This piece carries the motor, gears and position sensor of a small servo. x and y run from the case's middle, z from the motor's front face. Covers meet it at z -16.8 and 3.2, and it must pass a 33 x 19.4 mm opening.

- Motor, hanging at x -8.55: 12 mm can, 15 long, flats 10 apart in x, boss 4 x 1, locating hole 1.3 at y 4.4; pinion 3.2 across, up to z 2.6.
- Gear pins: 1.2 mm at x -2.1, 1.0 mm at x -8.75. An 11 mm wheel turns on the first at z 1.15 to 1.9. A hollow hub, 6 mm inside, covers the second's seat up to z 5.95.
- Output at x 6.4: 5 mm bush, z 2.2 to 4.2, 70 N. Below hangs the sensor, 9.6 square, 4.4 high, collar 4 x 1, screw ears 12.8 apart in x that seat at z -3.9. It is a potentiometer: its 3 mm shaft goes up through the bush, and a peg 1 x 1 stands on its top at 3.4, 3.4 from the shaft's axis.
- Four 1.6 mm screws pass at ±13.4, ±6.7. At x -13.4 the bottom cover's screw bosses reach up to z -14.2.
- Control board under the motor, 16 wide, 0.8 thick, top at z -15.5.
- The lead leaves through the +x end wall at y 0, just above the lower seam. Its rubber strain relief has a neck 5 wide and 3.6 high, to be squeezed by 0.3 each way.

The first pin pushes sideways with 27 N. Yearly need: 100,000.

Everything hangs from or stands on one level, so the part is a tube with a 1 mm deck across it. Both rooms open outward, and a mould cores them from the two ends without slides. The walls are 1 mm with 0.6 degrees of draft. Glass-filled nylon keeps the gear centres stiff.

The second pin stands almost over the motor shaft, so it can't go down into the deck. A small tower bridges the pinion, open on the side where the 11 mm wheel enters, and seats the pin 2.3 mm deep. The first pin sits 3.5 mm deep in a boss that hangs below the deck. In each seat the pin crushes three flats by 0.025 mm.

The output bush runs on a raised boss of 4.94 mm. A partition and a rib stand 0.05 mm off the motor's flats, and a peg enters its locating hole, so it fits only one way round. The long screw holes are cored from both ends and meet halfway.

The part in CadQuery (millimetres):

```python
"""Middle case. z runs from the base of the closed case, so the motor's front face, the brief's zero, is at z 19.4."""

from math import radians, tan
import cadquery as cq

LENGTH = 32
WIDTH = 18.4
CORNER_R = 0.8
DRAFT = 0.6
WALL = 1
RIB = 0.9
SLIP = 0.1  # play a side where one moulding locates another
STAND_OFF = 0.15  # left free at the end of a stack, so that the screws clamp what they should
Z_LOWER_SEAM = 2.6
Z_UPPER_SEAM = 22.6
TOP_INSET = (Z_UPPER_SEAM - Z_LOWER_SEAM) * tan(radians(DRAFT))
LIP, LIP_H, LIP_LEAD_IN, LEAD_IN, FLOOR_R = 0.8, 1, 0.2, 0.3, 0.3
SCREW_X = 13.4
SCREW_Y = 6.7
SCREW_CLEAR = 1.8
Z_PINS_MEET = (Z_LOWER_SEAM + Z_UPPER_SEAM) / 2  # the long screw holes are cored from both ends
COLUMN_R, Z_SPIGOT, SPIGOT_INSET = 1.9, 5.2, 0.9
STAGES = [(0.3, 8, 35), (0.35, 8, 30), (0.35, 8, 30), (0.5, 8, 26)]  # module, pinion, wheel
SHIFT = 0.3
WHEEL_ADDENDUM = 1.05
CENTRES = [module * (pinion + wheel) / 2 for module, pinion, wheel in STAGES]
X_OUTPUT = 6.4
X_CENTRE = X_OUTPUT - CENTRES[3]
X_END, X_MOTOR = X_CENTRE - CENTRES[1], X_CENTRE - CENTRES[0]
Z_DECK = (19.4, 20.4)
Z_WHEEL_1 = (20.55, 21.3)
GREASE = 0.05
PILOT_PLAY = 0.03  # across the pilots of motor and potentiometer
CENTRE_PIN_D, END_PIN_D = 1.2, 1
PIN_BITE = 0.025
PIN_BOSS_R = 1.5
CENTRE_PIN_L, END_PIN_L, Z_PIN_TOP = 15, 9, 32
Z_CENTRE_PIN, Z_END_PIN = Z_PIN_TOP - CENTRE_PIN_L, Z_PIN_TOP - END_PIN_L
TOWER_R, TOWER_ROOM_R, TOWER_FOOT_R = 2.8, 1.85, 3.3  # bridge over the pinion that seats the end pin
Z_TOWER_FOOT, Z_TOWER_ROOF, Z_TOWER = 21.2, 22.2, 25.3
BUSH_BORE = 5
Z_OUTPUT = 21.6
BUSH_PLAY = 0.06  # across each journal as moulded; it leaves room for the bush's press, warmth, damp and the horn screw
JOURNAL_D = BUSH_BORE - BUSH_PLAY
PEDESTAL_R = 3.6
Z_BOSS = 23.9
MOTOR_D = 12
MOTOR_FLATS = 10
MOTOR_L = 15
MOTOR_BOSS = (4, 1)
FLAT_PLAY = 0.05  # between each flat of the can and its pocket
MOTOR_KEY, MOTOR_KEY_Y = (1.2, 0.8), 4.4  # a peg of the deck in the can's one locating hole: it goes in one way round
SPACER = (3.2, 7, 0.5)  # nylon washer that stands the motor off the board
POT_H = 4.4
POT_COLLAR = (4, 1)
POT_SHAFT_D = 3
POT_EAR_PITCH = 12.8
POT_EAR_T = 0.6
POT_BOSS_R = 1.5
POT_PEG, POT_PEG_AT = (1, 1), (3.4, 3.4)
Z_POT = Z_DECK[0] - SLIP  # it seats on its ears, just clear of the deck
Z_POT_EAR = Z_POT - POT_H + POT_EAR_T
POT_SCREW_L = 4
POT_SCREW_PILOT = 1.4
BOARD_T = 0.8
Z_BOARD = Z_DECK[0] - MOTOR_L - SPACER[2] - BOARD_T
Z_LEAD = 4.7
RELIEF_W = 4.7
RELIEF_H = 2.4
UPPER_SCREWS = [(-SCREW_X, side * SCREW_Y) for side in (-1, 1)]
LOWER_SCREWS = [(SCREW_X, side * SCREW_Y) for side in (-1, 1)]
POT_SCREWS = [(X_OUTPUT + side * POT_EAR_PITCH / 2, 0) for side in (-1, 1)]


def level(z):
    return cq.Workplane("XY", origin=(0, 0, z))


def outline(inset=0):
    """The case's plan, drawn in by inset."""
    return (
        cq.Sketch()
        .rect(LENGTH - 2 * inset, WIDTH - 2 * inset)
        .vertices()
        .fillet(max(CORNER_R - inset, 0.5))
    )


def columns(grow=0, at=UPPER_SCREWS + LOWER_SCREWS):
    """Plan of the corner blocks round the case screws."""
    size = 4 + 2 * (COLUMN_R + grow)
    return (
        cq.Sketch()
        .push([(x + 2 * x / abs(x), y + 2 * y / abs(y)) for x, y in at])
        .rect(size, size)
        .reset()
        .vertices()
        .fillet(COLUMN_R + grow)
    )


def room(inset, z0, z1):
    """The room between the walls and the corner blocks, from its mouth at z0 to z1.

    Its walls lean in by the draft and its far edges are rounded.
    """
    lean = abs(z1 - z0) * tan(radians(DRAFT))
    blocks = level(z1).placeSketch(columns(lean)).extrude(z0 - z1, taper=DRAFT)
    return (
        level(z0)
        .rect(LENGTH - 2 * inset, WIDTH - 2 * inset)
        .extrude(z1 - z0, taper=DRAFT)
        .cut(blocks)
        .faces(">Z" if z1 > z0 else "<Z")
        .edges()
        .fillet(FLOOR_R)
    )


def post(r, z0, z1, draft=1):
    """A round boss or core of radius r at z0 that narrows toward z1."""
    small = r - abs(z1 - z0) * tan(radians(draft))
    low, high = (r, small) if z1 > z0 else (small, r)
    return cq.Workplane(obj=cq.Solid.makeCone(low, high, abs(z1 - z0), pnt=cq.Vector(0, 0, min(z0, z1))))


def socket(d, z0, z1, lead=LEAD_IN):
    """A straight hole from its mouth at z0 to z1, with a lead-in."""
    way = 1 if z1 > z0 else -1
    return (
        cq.Workplane("XZ")
        .polyline([(0, z0), (d / 2 + lead * 0.6, z0), (d / 2, z0 + way * lead), (d / 2, z1), (0, z1)])
        .close()
        .revolve(360, (0, 0, 0), (0, 1, 0))
    )


def motor_seat():
    """The hole in the deck for the motor's boss, and the pinion's room in the tower"""
    return socket(MOTOR_BOSS[0] + PILOT_PLAY, Z_DECK[0], Z_DECK[0] + MOTOR_BOSS[1] + SLIP).union(
        post(TOWER_ROOM_R, Z_DECK[1], Z_TOWER_ROOF)
    )


def pin_seat(d, z0, z1):
    """A blind hole from z0 down to z1, with three flats that crush as the pin is pressed in"""
    flats = level(z0).polygon(3, 4 * (d / 2 - PIN_BITE)).extrude(z1 - z0)
    return (
        level(z0)
        .circle(d / 2)
        .extrude(z1 - z0)
        .intersect(flats)
        .union(post(d / 2 + 0.6 * LEAD_IN, z0, z0 - 1.5 * LEAD_IN, 30))
    )


inner_x, inner_y = LENGTH / 2 - WALL, WIDTH / 2 - WALL
z_ledge = Z_BOARD + BOARD_T
case = level(Z_LOWER_SEAM).placeSketch(outline()).extrude(Z_UPPER_SEAM - Z_LOWER_SEAM, taper=DRAFT)

# Motor room below the deck and gear tray above it
case = case.cut(room(WALL, Z_LOWER_SEAM, Z_DECK[0]))
# the bottom cover's screw bosses reach up into these corners
spigot_h = Z_SPIGOT + STAND_OFF - Z_LOWER_SEAM
spigots = (
    level(Z_LOWER_SEAM)
    .placeSketch(outline(SPIGOT_INSET - SLIP))
    .extrude(spigot_h)
    .intersect(level(Z_LOWER_SEAM).placeSketch(columns(0.2, UPPER_SCREWS)).extrude(spigot_h))
)
case = case.cut(spigots)
case = case.cut(room(TOP_INSET + WALL, Z_UPPER_SEAM, Z_DECK[1]))

# Lips that locate the top cover
lip_x, lip_y = SCREW_X - COLUMN_R - SLIP, SCREW_Y - COLUMN_R - SLIP
lip_in = TOP_INSET + WALL + SLIP + LIP / 2
lip_end = X_OUTPUT - 3  # short of the output wheel
for grow, z0, z1 in ((0.3, Z_DECK[1], Z_UPPER_SEAM), (0, Z_UPPER_SEAM, Z_UPPER_SEAM + LIP_H)):
    lips = (
        level(z0)
        .pushPoints([((lip_end - lip_x - grow) / 2, side * (WIDTH / 2 - lip_in + grow / 2)) for side in (-1, 1)])
        .rect(lip_end + lip_x + grow, LIP + grow)
        .pushPoints([(LENGTH / 2 - lip_in + grow / 2, 0)])
        .rect(LIP + grow, 2 * (lip_y + grow))
        .extrude(z1 - z0, taper=0 if grow else 4)
    )
    case = case.union(lips)
case = case.faces(">Z").edges().chamfer(LIP_LEAD_IN)

# Seats of the gears
wheel_1_r = STAGES[0][0] * (STAGES[0][2] / 2 + WHEEL_ADDENDUM - SHIFT)
journal = (
    level(Z_OUTPUT - GREASE)
    .circle(JOURNAL_D / 2)
    .extrude(Z_BOSS - Z_OUTPUT + GREASE)
    .faces(">Z")
    .edges()
    .chamfer(LEAD_IN)
)
case = (
    case.union(post(TOWER_FOOT_R, Z_DECK[1], Z_TOWER_FOOT).translate((X_END, 0, 0)))
    .union(post(TOWER_R, Z_DECK[1], Z_END_PIN).translate((X_END, 0, 0)))
    .union(post(PEDESTAL_R, Z_DECK[1], Z_OUTPUT - GREASE).translate((X_OUTPUT, 0, 0)))
    # tower and pedestal are open to the first gear
    .cut(post(wheel_1_r + 0.3, Z_TOWER, Z_DECK[1], DRAFT).translate((X_CENTRE, 0, 0)))
    .union(post(PIN_BOSS_R + 0.2, Z_TOWER_ROOF, Z_TOWER).translate((X_END, 0, 0)))
    # which passes the pin's boss on its way in
    .cut(post(wheel_1_r + SLIP, Z_TOWER, Z_TOWER_ROOF, DRAFT).translate((X_CENTRE, 0, 0)))
    .union(post(PIN_BOSS_R + 0.3, Z_DECK[1], Z_WHEEL_1[0] - GREASE).translate((X_CENTRE, 0, 0)))
    .union(journal.translate((X_OUTPUT, 0, 0)))
)

# The motor's pocket: a partition and a rib at its flats, and its key. Ribs end as ledges for the board
x_flats = [X_MOTOR + side * (MOTOR_FLATS / 2 + FLAT_PLAY) for side in (-1, 1)]
partition = (
    level(Z_DECK[0])
    .moveTo(x_flats[1] + WALL / 2, 0)
    .rect(WALL, 2 * inner_y + 0.2)
    .extrude(-POT_H, taper=DRAFT)
)
ribs = level(Z_DECK[0])
for x, y in ((X_MOTOR, MOTOR_D / 2 + SLIP), (X_OUTPUT, inner_y - 1.3)):
    ribs = ribs.pushPoints([(x, side * (y + inner_y + 0.3) / 2) for side in (-1, 1)]).rect(
        RIB + 0.3, inner_y + 0.3 - y
    )
ribs = (
    ribs.moveTo(-inner_x - 0.3, 0)
    .rect(x_flats[0] + inner_x + 0.3, RIB + 0.3, centered=(False, True))
    .extrude(z_ledge - Z_DECK[0], taper=DRAFT)
)
key = post(MOTOR_KEY[0] / 2, Z_DECK[0], Z_DECK[0] - MOTOR_KEY[1], 10)
case = (
    case.union(partition)
    .union(ribs)
    .union(key.translate((X_MOTOR, MOTOR_KEY_Y, 0)))
    .cut(motor_seat().translate((X_MOTOR, 0, 0)))
)

# Bosses under the deck for the centre pin and the potentiometer's ears
pin_block = (  # from the partition to the nearer ear's boss
    level(Z_DECK[0])
    .moveTo(x_flats[1] + WALL / 2, 0)
    .rect(X_CENTRE + PIN_BOSS_R - x_flats[1] - WALL / 2, 2 * PIN_BOSS_R + 0.4, centered=(False, True))
    .extrude(Z_CENTRE_PIN - WALL - Z_DECK[0], taper=DRAFT)
)
tie = (  # the outer boss is tied to the end wall
    level(Z_DECK[0])
    .moveTo(*POT_SCREWS[1])
    .rect(inner_x + 0.3 - POT_SCREWS[1][0], RIB + 0.3, centered=(False, True))
    .extrude(Z_POT_EAR - Z_DECK[0], taper=DRAFT)
)
case = case.union(pin_block).union(tie)
for x, y in POT_SCREWS:
    case = case.union(post(POT_BOSS_R, Z_DECK[0], Z_POT_EAR).translate((x, y, 0)))
for x, y in POT_SCREWS:
    case = case.cut(socket(POT_SCREW_PILOT, Z_POT_EAR, Z_POT - POT_H + POT_SCREW_L + 0.6).translate((x, y, 0)))
case = (
    case.cut(socket(POT_COLLAR[0] + PILOT_PLAY, Z_DECK[0], Z_DECK[0] + POT_COLLAR[1]).translate((X_OUTPUT, 0, 0)))
    .cut(post(POT_SHAFT_D / 2 + 0.2, Z_DECK[0], Z_BOSS, DRAFT).translate((X_OUTPUT, 0, 0)))
    .cut(socket(POT_PEG[0] + SLIP / 2, *Z_DECK).translate((X_OUTPUT + POT_PEG_AT[0], POT_PEG_AT[1], 0)))
)
for x, d, z0, z1 in (
    (X_CENTRE, CENTRE_PIN_D, Z_WHEEL_1[0] - GREASE, Z_CENTRE_PIN),
    (X_END, END_PIN_D, Z_TOWER, Z_END_PIN),
):
    case = case.cut(pin_seat(d, z0, z1).translate((x, 0, 0)))

# Notch in the end wall that holds the strain relief
notch_h = Z_LEAD + RELIEF_H / 2 - Z_LOWER_SEAM
notch_top = RELIEF_W / 2 - notch_h / tan(radians(87))
relief_notch = (
    cq.Workplane("YZ", origin=(LENGTH / 2 - 2 * WALL, 0, Z_LOWER_SEAM))
    .polyline([(-RELIEF_W / 2, 0), (RELIEF_W / 2, 0), (notch_top, notch_h), (-notch_top, notch_h)])
    .close()
    .extrude(3 * WALL)
)
case = case.cut(relief_notch)
for x, y in UPPER_SCREWS + LOWER_SCREWS:
    for z in (Z_LOWER_SEAM, Z_UPPER_SEAM):
        core = post(SCREW_CLEAR / 2 + abs(z - Z_PINS_MEET) * tan(radians(DRAFT)), z, Z_PINS_MEET, DRAFT)
        case = case.cut(core.translate((x, y, 0)))

result = case
```
